Three vertical ball screws lift a 2,000 kg load. Each turns in a pair of taper roller bearings, and this part holds them in the lift's aluminium base. Heights are from the top face of the base.

- The base has a 62 mm bore, 60 mm deep and open below, with four M6 threads on a 76 mm circle.
- Bearings: 30204, 20 x 47 x 15.25 mm, cups 12 mm wide. The upper inner ring ends at +2 against the screw's shoulder. The lower one ends at -52. A nut on the shaft draws them together.
- Load: 17 kN down, 3 kN up.
- Lip seals of 47 x 7 mm close both ends.
- Grease arrives through the base at -25 and must reach the space between the bearings, however the part is turned.
- The descending ball nut needs everything above +20 free.
- 600 a year.

Downward load runs from the upper cup into a land, and from there through a flange onto the base. The land's bore is 41 mm, so the cup, with its 1 mm corner, rests on 270 mm² and presses with 17,000/270 = 63 MPa. Aluminium 6061 carries that and turns quickly from bar.

The land is 23.5 mm long, which sets the two cups back to back at the given heights. Cups and seals share one bore of 46.96 mm, a light press fit. The spigot is 61.86 mm across, for an easy fit in the base, and 60 long; the flange is 88 x 10 mm with four 6.6 mm holes.

A groove 8 mm wide runs round the outside at -25. Grease fills it from any side and enters through one 5 mm hole in the land. The part is turned in two chuckings and then drilled in a jig.

The part in FreeCAD (millimetres):

```python
"""Bearing housing. z = 0 is the underside of the flange. The two cups sit back to back on the land in the middle, and a seal closes each end."""

import math
import FreeCAD as App
import Part
from FreeCAD import Vector

PILOT_PLAY, BEARING_GRIP = 0.14, 0.04  # on the diameter: spigots in routed seats, outer rings in their bores
BASE_Z, BOSS_T = 60, 60  # underside; height of its bosses
BOSS_TOP = BASE_Z + BOSS_T
CONE_D = 47
CONE_T = 15.25
CONE_Z = 68
SHOULDER_Z = 122
HOUSING_D, HOUSING_FLANGE, HOUSING_T, HOUSING_BOLT_R, HOUSING_LAND = 62, 88, 10, 38, 41
GREASE_WAY = 5
GREASE_Z, HOUSING_GROOVE = (CONE_Z + SHOULDER_Z) / 2, (59, 8)  # grease comes through the base into a groove round each housing
CLEAR = {3: 3.4, 4: 4.5, 5: 5.5, 6: 6.6, 8: 9, 10: 11, 12: 13.5}


def polar(r, angle):
    return r * math.cos(math.radians(angle)), r * math.sin(math.radians(angle))


def circle_of(r, count, start=0):
    return [polar(r, start + 360 * k / count) for k in range(count)]


def section(*points):
    """Half the section of a round piece, as (radius, z)."""
    corners = [Vector(x, 0, z) for x, z in points]
    return Part.Face(Part.makePolygon(corners + corners[:1]))


HOUSING_SCREWS = circle_of(HOUSING_BOLT_R, 4, 45)

HOUSING_INLET = Vector(0, HOUSING_GROOVE[0] / 2, GREASE_Z - BOSS_TOP)

low, high = -BOSS_T, HOUSING_T
land_low, land_high = CONE_Z + CONE_T - BOSS_TOP, SHOULDER_Z - CONE_T - BOSS_TOP
r, cup, flange = (HOUSING_D - PILOT_PLAY) / 2, (CONE_D - BEARING_GRIP) / 2, HOUSING_FLANGE / 2
floor, (start, end) = HOUSING_GROOVE[0] / 2, (GREASE_Z - BOSS_TOP + way * HOUSING_GROOVE[1] / 2 for way in (-1, 1))
outside = [(r - 1, low), (r, low + 1), (r, start), (floor, start), (floor, end), (r, end), (r, 0), (flange, 0), (flange, high - 0.5), (flange - 0.5, high)]
inside = [(cup + 0.5, high), (cup, high - 0.5), (cup, land_high), (HOUSING_LAND / 2, land_high), (HOUSING_LAND / 2, land_low), (cup, land_low), (cup, low + 0.5), (cup + 0.5, low)]
housing = section(*outside, *inside).revolve(Vector(0, 0, 0), Vector(0, 0, 1), 360)
holes = [Part.makeCylinder(CLEAR[6] / 2, HOUSING_T + 2, Vector(x, y, -1)) for x, y in HOUSING_SCREWS]
holes.append(Part.makeCylinder(GREASE_WAY / 2, floor, HOUSING_INLET, Vector(0, -1, 0)))
for hole in holes:
    housing = housing.cut(hole)

result = housing
Part.show(result)
```
